Struck by a sledge with peaks of 100 kN, this ram drives the blade of a wire rope cutter and is lifted back by hand, with 40 N at most. Heights are from its lower face on its axis: it slides in a 54.2 mm bore whose neck ends at 126 when the face lands on the dies; the blade, 48 mm wide and 4.5 mm thick with 0.5 mm chamfers on its back, reaches up to 23 and has a 9 mm hole at 9 for an 8 x 45 mm grooved pin, driven in square to its faces; a fixed 6 mm guide pin, parallel to that pin, ends 20.5 mm from the axis and moves between heights 16 and 116, where the blade pin's end must stop it at 16. Crews change blades outdoors with a punch; 1,500 are made a year.

It must take blows without mushrooming or cracking, so it is 42CrMo4, turned from bar, hardened to 38 to 45 HRC, ground to 54 mm and blackened. That leaves 0.2 mm of play in the bore.

At 155 mm long, the crown stays 29 mm above the neck at the bottom of the stroke. It tapers to 50 mm with a 5 mm edge radius, so a small burr stays inside the bore diameter. The mass is about 2.6 kg; with the blade and its pin it is 2.8 kg, or 27 N to lift.

The blade slot is 4.7 mm wide and 23 mm deep, and its floor takes the blow. Its roots have a 0.5 mm radius against cracking. The guide groove is 6.5 mm wide and 8.5 mm deep, 2 mm clear of the pin's end, and keeps full depth up to 119 mm. The blade pin enters from the groove side and seats on a shoulder. A 5 mm hole behind it admits the punch.

The part in FreeCAD (millimetres):

```python
"""Plunger."""

import FreeCAD as App
import Part
from FreeCAD import Vector

PLUNGER_D = 54
PLUNGER_L = 155
CROWN_H, CROWN_D, CROWN_R = 17, 50, 5
KEYWAY_W, KEYWAY_DEPTH, KEYWAY_END, KEYWAY_CUTTER = 6.5, 8.5, 119, 40  # the floor stays 2 mm clear of the guide pin
SLOT_DEPTH, SLOT_PLAY, PLUNGER_CHAMFER = 23, 0.1, 0.5
SLOT_R = 0.5  # the roots of the slot are round, so that quench and blows start no crack there
PIN_D = 8
PIN_L = 45
PIN_Z = 9
PIN_SUNK, PUNCH_D = 1, 5  # the blade pin lies under flush and seats on a shoulder, and a punch reaches it from behind
BLADE_T = 4.5

r = PLUNGER_D / 2
body = Part.makeCylinder(r, PLUNGER_L - CROWN_H)
crown = Part.makeCone(r, CROWN_D / 2, CROWN_H, Vector(0, 0, PLUNGER_L - CROWN_H))
plunger = body.fuse(crown)
top_edges = [e for e in plunger.Edges if e.BoundBox.ZMin > PLUNGER_L - 0.01]
plunger = plunger.makeFillet(CROWN_R, top_edges)
bottom_edges = [e for e in plunger.Edges if e.BoundBox.ZMax < 0.01]
plunger = plunger.makeChamfer(PLUNGER_CHAMFER, bottom_edges)

# guide groove, which runs out with the curve of its cutter
x = -r + KEYWAY_DEPTH - KEYWAY_CUTTER / 2
y = -KEYWAY_W / 2
p1 = Vector(x - KEYWAY_CUTTER / 2, y, -KEYWAY_END)
p2 = Vector(x + KEYWAY_CUTTER / 2, y, -KEYWAY_END)
p3 = Vector(x + KEYWAY_CUTTER / 2, y, KEYWAY_END)
p4 = Vector(x, y, KEYWAY_END + KEYWAY_CUTTER / 2)
p5 = Vector(x - KEYWAY_CUTTER / 2, y, KEYWAY_END)
outline = Part.Wire([
    Part.LineSegment(p1, p2).toShape(),
    Part.LineSegment(p2, p3).toShape(),
    Part.Arc(p3, p4, p5).toShape(),
    Part.LineSegment(p5, p1).toShape(),
])
keyway = Part.Face(outline).extrude(Vector(0, KEYWAY_W, 0))

# slot for the blade
slot_w = BLADE_T + 2 * SLOT_PLAY
slot = Part.makeBox(slot_w, 2 * PLUNGER_D, 2 * SLOT_DEPTH, Vector(-slot_w / 2, -PLUNGER_D, -SLOT_DEPTH))
slot = slot.makeFillet(SLOT_R, [e for e in slot.Edges if e.BoundBox.YLength > 1])

pin_start = Vector(-r, 0, PIN_Z)
pin_hole = Part.makeCylinder(PIN_D / 2, PIN_SUNK + PIN_L, pin_start, Vector(1, 0, 0))
punch_hole = Part.makeCylinder(PUNCH_D / 2, 2 * PLUNGER_D, pin_start, Vector(1, 0, 0))

result = plunger.cut(keyway).cut(slot).cut(pin_hole).cut(punch_hole)
Part.show(result)
```
